Two finger dials on the side of a surveying instrument point its telescope, one for each axis. The crew often wear gloves and turn them by as little as 4.5°, the finest step that the encoders count.

Heights are from the top of the raised collar round each dial, outward positive.

- Encoder shaft: 6 mm, with a flat 1.5 mm from its axis; the shaft ends at 5.5 mm and the flat begins at -3.5 mm.
- The encoder's threaded bush ends at -4 mm, in a well 17 mm wide.
- The collar is 41.6 mm wide inside. Within it, the panel's curved face rises to -0.3 mm under the dial's rim. The dial must not rub on either.
- The two shafts are 57 mm apart.
- The encoder turns without end or detents. The dial must not slip on its shaft, and has to come off for service from outside.
- Rain, sun, knocks from the side; 6,000 a year.

Gloved fingers want a large rim, so the dial is 40 mm across, or 40.6 mm over its ribs. That leaves 0.5 mm to the collar and 16 mm between the two dials. Thirty ribs, 4.2 mm apart, run over its shoulder and down its side, so it can be turned from the edge or with one fingertip. It is 9.6 mm high from its rim.

It is moulded in PC-ABS as a shell with a rim about 2 mm thick, which avoids sink marks there. The middle of the face will show one, for the set screw's block under it is solid and 6 mm wide. A spark-eroded finish on the mould's face, about Ra 3 µm, makes it less plain but won't hide it, for the block is three times as thick as the face. A 9.4 mm boss in the middle reaches 3 mm below the rim, into the well, and stays 1.3 mm off the encoder's bush. Its D-shaped bore has 0.05 mm of clearance all round. The bore ends 5.2 mm above the rim, and the shaft's end, at 5.5 mm, stops the dial there: its rim stands 0.3 mm above the collar's top, and 0.6 mm clear of the panel. With a bore that ended at 6 mm, a dial that is pushed home could sink 0.5 mm below the collar's top, where the panel is only 0.3 mm down, and would rub.

An M3 set screw bears on the shaft's flat and stops the dial from slipping or coming off. A block beside the boss gives that screw about 6 mm of thread, since plastic needs the length. The key reaches it through a 3.4 mm hole in the rim, so the dial comes off from outside.

The part in CadQuery (millimetres):

```python
"""Jog dial."""

import math
import cadquery as cq

FINE_DRAFT = 0.7
COVE = 1
CLEARANCE = {2: 2.4, 2.2: 2.6, 2.5: 2.9, 2.9: 3.3, 3: 3.4}
DRILL_POINT = 0.3  # height of a 118 degree point, in diameters


def tan(degrees):
    return math.tan(math.radians(degrees))


def outline(plane, corners):
    """A closed wire on a workplane through corners (u, v) or (u, v, radius); the first corner is sharp."""
    points = [cq.Vector(*c[:2]) for c in corners]
    wire = plane.moveTo(points[0].x, points[0].y)
    for k, corner in enumerate(corners[1:], 1):
        tip = points[k]
        if len(corner) == 2:
            wire = wire.lineTo(tip.x, tip.y)
            continue
        radius = corner[2]
        before = (tip - points[k - 1]).normalized()
        after = (points[(k + 1) % len(points)] - tip).normalized()
        half = before.getAngle(after) / 2
        leg = radius * math.tan(half)
        start, end = tip - before * leg, tip + after * leg
        middle = tip + (after - before).normalized() * (radius / math.cos(half) - radius)
        wire = wire.lineTo(start.x, start.y).threePointArc((middle.x, middle.y), (end.x, end.y))
    return wire.close()


def post(tip, way, d, length, draft=FINE_DRAFT):
    """A boss of diameter d at its tip, widening along its way to the wall that carries it."""
    cone = cq.Solid.makeCone(d / 2, d / 2 + length * tan(draft), length, cq.Vector(*tip), cq.Vector(*way))
    return cq.Workplane(obj=cone)


def drill(x, z, d, depth):
    """A drill of diameter d that enters at x and runs toward the axis of the dial."""
    r = d / 2
    return (
        cq.Workplane("XZ", origin=(x, 0, z))
        .polyline([(0.5, 0), (0.5, r), (-depth, r), (-depth - 2 * DRILL_POINT * r, 0)])
        .close()
        .revolve(360, (0, 0), (1, 0))
    )


def flutes(count, solid):
    """Copies of a solid, evenly spaced about z."""
    return cq.Workplane("XY").polarArray(0, 0, 360, count).eachpoint(lambda place: solid.val().moved(place))


DIAL_D = 40
DIAL_H = 9.6
DIAL_RIBS = 30
DIAL_SCREW_Z, DIAL_BOSS_R, DIAL_FLAT = 3.3, 7.8, 1.5  # a set screw bears on the shaft's flat; its key goes through the rim

r, shaft = DIAL_D / 2, 3

dial = outline(
    cq.Workplane("XZ"),
    [
        (r - 2, 0),
        (r, 0),
        (r - 0.15, 6.2, 0.8),
        (13, DIAL_H - 0.7),
        (12.5, DIAL_H - 1),
        (6, DIAL_H - 0.2, 30),
        (0, DIAL_H),
        (0, DIAL_H - 2),
        (12.6, DIAL_H - 3),
        (r - 2.15, 4.8, COVE),
    ],
).revolve(360, (0, 0), (0, 1))

rib = outline(
    cq.Workplane("XZ", origin=(0, 0.5, 0)),
    [(13, DIAL_H - 1.5), (r - 0.5, 5), (r + 0.05, 5), (r, 6.9, 0.6), (13.2, DIAL_H + 0.1, 0.4)],
).extrude(1)
dial = dial.union(flutes(DIAL_RIBS, rib))

grip = cq.Workplane("XY", origin=(r - 0.35, 0, 0)).rect(1.3, 1.1).extrude(5.5, taper=1)
dial = dial.union(flutes(DIAL_RIBS, grip))

dial = dial.union(post((0, 0, -3), (0, 0, 1), 9.4, DIAL_H + 1.5))
screw_boss = (
    cq.Workplane("XY", origin=(DIAL_BOSS_R / 2, 0, 0.3))
    .placeSketch(cq.Sketch().rect(DIAL_BOSS_R, 6).vertices().fillet(1))
    .extrude(DIAL_H - 1.8, taper=-FINE_DRAFT)
)
dial = dial.union(screw_boss)

# 6 mm D shaft
bore = (
    cq.Workplane("XY", origin=(0, 0, 1))
    .circle(shaft + 0.05)
    .extrude(4.2)
    .cut(cq.Workplane("XY", origin=(DIAL_FLAT + 0.05, 0, 0)).box(4, 8, 8, centered=(False, True, False)))
)
dial = dial.cut(bore)
dial = dial.cut(post((0, 0, 1), (0, 0, -1), 6.2, 4))  # the shaft's end stops the dial clear of the panel

dial = dial.cut(drill(DIAL_D / 2 + 0.3, DIAL_SCREW_Z, CLEARANCE[3], 4))
dial = dial.cut(drill(DIAL_BOSS_R, DIAL_SCREW_Z, 3, 6.5))

result = dial
```
